Covers a gripper's jaw channel and clamps the gasket beneath it. Datum: centre of its underside, Z up, front at −Y.

- Below: housing and end caps, 112 mm long and at least 35 wide, with M2.5 threads at Y ±13.5 and X ±9.5, ±33, ±51.5. The gasket lies in a recess 32 mm wide and 0.8 mm deep, with 3.1 mm holes for the screws; the threads start on the recess's floor.
- Two finger feet, 28 × 16 and round-ended, centred at X ±26.5, move 8 mm outward. A rubber wiper stands round each path, its outer edge 10.1 mm from the path's centre line.
- Shims on the feet slide over the cover and some screws, underside at Z 1.5.
- Access for 7 mm screw heads in 7.5 mm holes at X ±26, Y ±16, for 3 mm pins at X 0, Y ±13.5, and for switches in 4.2 mm grooves at X ±3, Y −18.7.
- Purge pressure 0.5 bar on about 104 × 23 mm; coolant and chips.
- 1,500 a year.

The shims leave 1.5 mm above the joint for the plate, its screw heads and running clearance. A 1.2 mm sheet leaves 0.3 mm, and only countersunk heads fit. The holes are 3.5 mm, opened to 5.5 mm, so the M2.5 heads lie flush. They are 1.5 mm deep and reach 0.3 mm into the gasket's holes, which keeps them 0.5 mm above the threads.

Purge air lifts with 0.05 × 104 × 23 = 120 N, or 10 N a screw. The twelve screws are there to press the gasket evenly, not for strength.

I choose 304 because chips and coolant lie on it. The outline and slots are laser-cut, the countersinks are milled, and the plate is then tumbled and polished.

The slots are 20.4 mm wide, which gives the wiper 0.1 mm a side. Round-ended notches in the long edges let a key reach the mounting screws, and one at the front lets the switches in. Between a mounting notch and a slot only 2 mm of sheet remains, and the countersinks at X ±33 come within 0.55 mm of the slots.

CAD program (build123d, mm):

```python
"""Top plate."""

from collections import namedtuple
from math import radians, tan
from build123d import *

DEPTH = 42
FRONT = -DEPTH / 2
JAW_STROKE = 8
LEAD_NOTCH_W, LEAD_NOTCH_Y, LEAD_NOTCH_R = 10.5, FRONT + 4.5, 1.6  # lets the switches into their grooves
FINGER_X = 26.5
CAP_R = 3
PLATE_L, PLATE_W, PLATE_T = 111.5, 34.5, 1.2
PLATE_SCREW_X, PLATE_END_SCREW_X, PLATE_SCREW_Y, MOUNT_NOTCH_D, PLATE_SLOT_R = (9.5, 33), 51.5, 13.5, 7.6, 10.2
NECK_L = 28
NECK_W = 16
SLOT_RUN = NECK_L - NECK_W + JAW_STROKE
MOUNT_X = 26
MOUNT_Y = 16
DOWN = (0, 0, -1)
PITCH = {2.5: 0.45, 3: 0.5, 4: 0.7, 5: 0.8}
POINT = tan(radians(20)) / 2  # height of a 140 degree drill point for each mm of diameter
BOTH = (1, -1)
Sunk = namedtuple("Sunk", "at way d depth mouth", defaults=[0])
Tapped = namedtuple("Tapped", "at way d depth drilled")
MOUNTS = [(i * MOUNT_X, j * MOUNT_Y) for i in BOTH for j in BOTH]
PLATE_SCREWS = [(i * x, j * PLATE_SCREW_Y) for x in (*PLATE_SCREW_X, PLATE_END_SCREW_X) for i in BOTH for j in BOTH]
PINS = [(0, j * PLATE_SCREW_Y) for j in BOTH]
SLOTS = [(i * (FINGER_X + JAW_STROKE / 2), 0) for i in BOTH]


def level(places, z):
    return [(x, y, z) for x, y in places]


PLATE_HOLES = Sunk(level(PLATE_SCREWS, PLATE_T), DOWN, 3.5, PLATE_T, 1)  # ISO 15065 countersink of 5.5: the ISO 14581 M2.5 heads lie flush under the shims
PIN_CLEAR_D = 3.2
BASE = (Align.CENTER, Align.CENTER, Align.MIN)


def cut_holes(*patterns):
    """Cuts hole patterns into the part that is being built."""
    for h in patterns:
        with Locations(*[Plane(p, z_dir=h.way).location for p in h.at]):
            d, depth = h.d, h.depth
            Cylinder(d / 2, depth, align=BASE, mode=Mode.SUBTRACT)
            if isinstance(h, Tapped):
                d, depth = h.d - PITCH[h.d], h.drilled
                Cylinder(d / 2, depth, align=BASE, mode=Mode.SUBTRACT)
            elif h.mouth:
                Cone(d / 2 + h.mouth, d / 2, h.mouth, align=BASE, mode=Mode.SUBTRACT)
            if not isinstance(h, Sunk):
                with Locations((0, 0, depth)):
                    Cone(d / 2, 0, d * POINT, align=BASE, mode=Mode.SUBTRACT)


def lead_notch():
    with BuildSketch() as s:
        with Locations((0, FRONT)):
            RectangleRounded(LEAD_NOTCH_W, 2 * (LEAD_NOTCH_Y - FRONT), LEAD_NOTCH_R)
    return s.sketch


def edge_notches(places, width):
    """Round-ended notches that run from each place out through the front or back edge."""
    with BuildSketch() as s:
        with Locations(*[(x, y + width * (1 if y > 0 else -1)) for x, y in places]):
            SlotCenterToCenter(2 * width, width, rotation=90)
    return s.sketch


def plate_blank():
    with BuildSketch() as s:
        RectangleRounded(PLATE_L, PLATE_W, CAP_R)
        add(edge_notches(MOUNTS, MOUNT_NOTCH_D), mode=Mode.SUBTRACT)
        add(lead_notch(), mode=Mode.SUBTRACT)
        with Locations(*SLOTS):
            SlotCenterToCenter(SLOT_RUN, 2 * PLATE_SLOT_R, mode=Mode.SUBTRACT)
        with Locations(*PINS):
            Circle(PIN_CLEAR_D / 2, mode=Mode.SUBTRACT)
        with Locations(*PLATE_SCREWS):
            Circle(PLATE_HOLES.d / 2, mode=Mode.SUBTRACT)
    return s.sketch


with BuildPart() as p:
    extrude(plate_blank(), PLATE_T)
    cut_holes(PLATE_HOLES)

result = p.part
```
